- Joins a leg strut to the fork of a driven hub, and lets it swing 35° out and 35° in, where it must stop. The same piece should serve both legs.
- Datum: hinge pin axis, 5 mm pin, running fore and aft.
- Fork: slot 9.1 mm wide; cheeks rounded to 13 mm about the pin. A lip joins them. Its underside runs from 7.3 to 10 mm outboard; it lies 7.5 mm over the pin at the outer edge and rises 3° inward. Its upright back lies 5 mm outboard, from 9.6 mm up. The pocket's roof is at 13.4 mm.
- Tube: 25 x 20 mm barrelled section, 1 mm wall, starting 19.5 mm below the pin. It has a rib inside its back, rounded to 3 mm about a line 12.2 mm behind the tube's axis, and a 3.1 mm hole there, 26.5 mm below the pin.
- A spring 11.5 mm across hangs in the tube from 22 mm below the pin. A rubber bumper starts 33.5 mm below.
- Load: 6.3 N m fore and aft; 8.5 N m sideways on the stops.
- Outdoors. 4,000 a year.

The stops decide the shape. At 35° out, a 5 mm wide lug lies flat under the fork's lip: 8.5 N m over 8.24 mm, square to the lip's slope, is about 1,030 N on 13.5 mm², or 76 MPa. At 35° in, a spur on top of the tongue lies flat on the lip's back, with about 37 MPa. A round tongue would touch along a line.

The tongue is 8.9 mm thick, for 0.1 mm of play a side. Fore and aft, 6.3 N m gives about 32 MPa beside the pin hole. I mill it from 7075-T6 and anodise it; each side of the tongue takes one set-up, and the bore a third, from the foot.

On its outer side the body follows the fork at 0.3 mm, and below it takes the tube's outline. A 14 mm plug enters the tube with 0.13 mm all round for adhesive, and a 3 mm dowel locks it. The plug is relieved for the tube's rib at front and back, so the head can be turned half round for the other leg. A 12 mm bore takes the spring, which hooks on a 2.5 mm cross pin.

The model, in build123d:

```python
"""Strut head. About the hinge pin, the outer side at -y. HEAD_Z, HEAD_PIN_Z and SPRING_PINS_Z count from the hub's axis, HINGE_DROP over the pin."""

import math
from build123d import *

HINGE_DROP = 46
SWING_OUT, SWING_IN = 35, 35  # further than a walking or crossed thigh goes
ARM_W, ARM_T, ARM_FLAT = 25, 20, 19
FORK_R = 13
FORK_LIP = 7.5
LIP_DRAFT = 3
LIP_BACK = (5, 9.6)  # the lip's upright back, which ends the inward swing: outward of the pin, and its foot over the pin
LUG, SPUR_R, ROOT_R = (5, -1.6), 13, 1.55  # the tongue's lug: wide, its underside; the reach of its spur; their roots
PIN_D = 5
TONGUE_W = 8.9
HEAD_Z, PLUG_L = -65.5, 14
BOND_GAP = 0.13  # round a plug in a tube as extruded
TUBE_WALL = 1
TUBE_RIB = (12.2, 3)
HEAD_PIN = (3, 6)
HEAD_PIN_Z = -72.5
SPRING_PIN, SPRING_PINS_Z = (2.5, 15), (-68, -141.5)  # across and long; heights of the spring's upper pin, in this head, and of its lower one, which is not in this part
PRESSED = -0.02  # a dowel's hole, against its size


def tan(degrees):
    return math.tan(math.radians(degrees))


def turned(points):
    """A solid of revolution about z from its half section (radius, z)."""
    with BuildPart() as solid:
        with BuildSketch(Plane.XZ):
            Polygon(*points, align=None)
        revolve(axis=Axis.Z)
    return solid.part


def drilled(d, depth, sink=0.0):
    """What a drill takes out below z = 0, with its point and a countersink."""
    mouth = [(sink / 2, 1), (sink / 2, 0), (d / 2, (d - sink) / 2)] if sink else [(d / 2, 1)]
    return turned([(0, 1), *mouth, (d / 2, -depth), (0, -depth - 0.3 * d)])


def barrelled(inset=0.0):
    """The section of arm and strut: two flats, and a barrelled front and back."""
    x, y, crown = ARM_FLAT / 2 - 0.55 * inset, ARM_T / 2 - inset, ARM_W / 2 - inset
    with BuildSketch() as section:
        with BuildLine():
            for k in (-1, 1):
                ThreePointArc((k * x, -y), (k * crown, 0), (k * x, y))
                Line((-x, k * y), (x, k * y))
        make_face()
        fillet(section.vertices(), max(2 - inset, 0.6))
    return section.sketch.face()


LIP_EDGE = (ARM_T / 2, FORK_LIP)


def tube_bore(play=0.0, ribs=(1,)):
    with BuildSketch() as bore:
        add(barrelled(TUBE_WALL + play))
        if ribs:
            with Locations([(k * TUBE_RIB[0], 0) for k in ribs]):
                Circle(TUBE_RIB[1] + play, mode=Mode.SUBTRACT)
    return bore.sketch.face()


HEAD_FOOT, PLUG_CORE = HEAD_Z + HINGE_DROP, 12


def on_tongue(point, swing):
    """Where a point of the fork (outward of the pin, over it) meets the tongue when the strut has swung out so far."""
    return tuple(Vector(-point[0], point[1]).rotate(Axis.Z, swing))[:2]


LUG_TIP, SPUR_TIP = on_tongue(LIP_EDGE, SWING_OUT), on_tongue((LIP_BACK[0], math.sqrt(SPUR_R**2 - LIP_BACK[0] ** 2)), -SWING_IN)


def shoulder_outline():
    """The head's body seen along the pin, the outer side at -x: it hugs the fork outside, and falls away inside."""
    r, half = FORK_R + 0.3, ARM_T / 2 + 0.5
    with BuildSketch() as outline:
        with BuildLine():
            RadiusArc((-half, -math.sqrt(r * r - half * half)), (0, -r), -r)
            TangentArc((0, -r), (half, HEAD_FOOT + 0.3), tangent=(1, 0))
            Polyline((half, HEAD_FOOT + 0.3), (half, HEAD_FOOT), (-half, HEAD_FOOT), (-half, -math.sqrt(r * r - half * half)))
        make_face()
    return outline.sketch.face()


def tongue_outline(lug=False):
    """Round about the pin. The spur on top and the lug outside each lie flat on the fork's lip at the end of the swing."""
    half = ARM_T / 2
    with BuildSketch() as outline:
        with BuildLine():
            TangentArc((half, 0), SPUR_TIP, tangent=(0, 1))
            Polyline(SPUR_TIP, on_tongue((LIP_BACK[0], 0), -SWING_IN), (-half, 0), (-half, HEAD_FOOT), (half, HEAD_FOOT), (half, 0))
        make_face()
        Circle(half)
        if lug:
            root = on_tongue((0, FORK_LIP + half * tan(LIP_DRAFT)), SWING_OUT)
            Polygon(root, LUG_TIP, (LUG_TIP[0], LUG[1]), (root[0], LUG[1]), align=None)
        fillet(outline.vertices().filter_by(lambda v: math.hypot(v.X, v.Y) < half + 0.5 and abs(v.Y) > 0.5), ROOT_R)
    return outline.sketch.face()


with BuildPart() as head:
    with BuildSketch(Plane.YZ):
        add(shoulder_outline())
    extrude(amount=ARM_W, both=True)
    with BuildSketch(Plane.XY.offset(HEAD_FOOT)):
        add(barrelled())
    extrude(amount=40, mode=Mode.INTERSECT)
    with BuildSketch(Plane.YZ):
        add(tongue_outline())
    extrude(amount=TONGUE_W / 2, both=True)
    with BuildSketch(Plane.YZ):
        add(tongue_outline(lug=True))
    extrude(amount=LUG[0] / 2, both=True)
    with BuildSketch(Plane.XY.offset(HEAD_FOOT)):
        add(tube_bore(BOND_GAP, (-1, 1)))
    extrude(amount=-PLUG_L)
    with Locations(Plane.XY.offset(HEAD_FOOT - PLUG_L).reverse()):
        add(drilled(PLUG_CORE, PLUG_L), mode=Mode.SUBTRACT)
    with Locations(Plane.YZ):
        Cylinder(PIN_D / 2, 30, mode=Mode.SUBTRACT)
        with Locations((0, HEAD_PIN_Z + HINGE_DROP)):
            Cylinder((HEAD_PIN[0] + PRESSED) / 2, 30, mode=Mode.SUBTRACT)
        with Locations((0, SPRING_PINS_Z[0] + HINGE_DROP)):
            Cylinder((SPRING_PIN[0] + PRESSED) / 2, 30, mode=Mode.SUBTRACT)

result = head.part
```
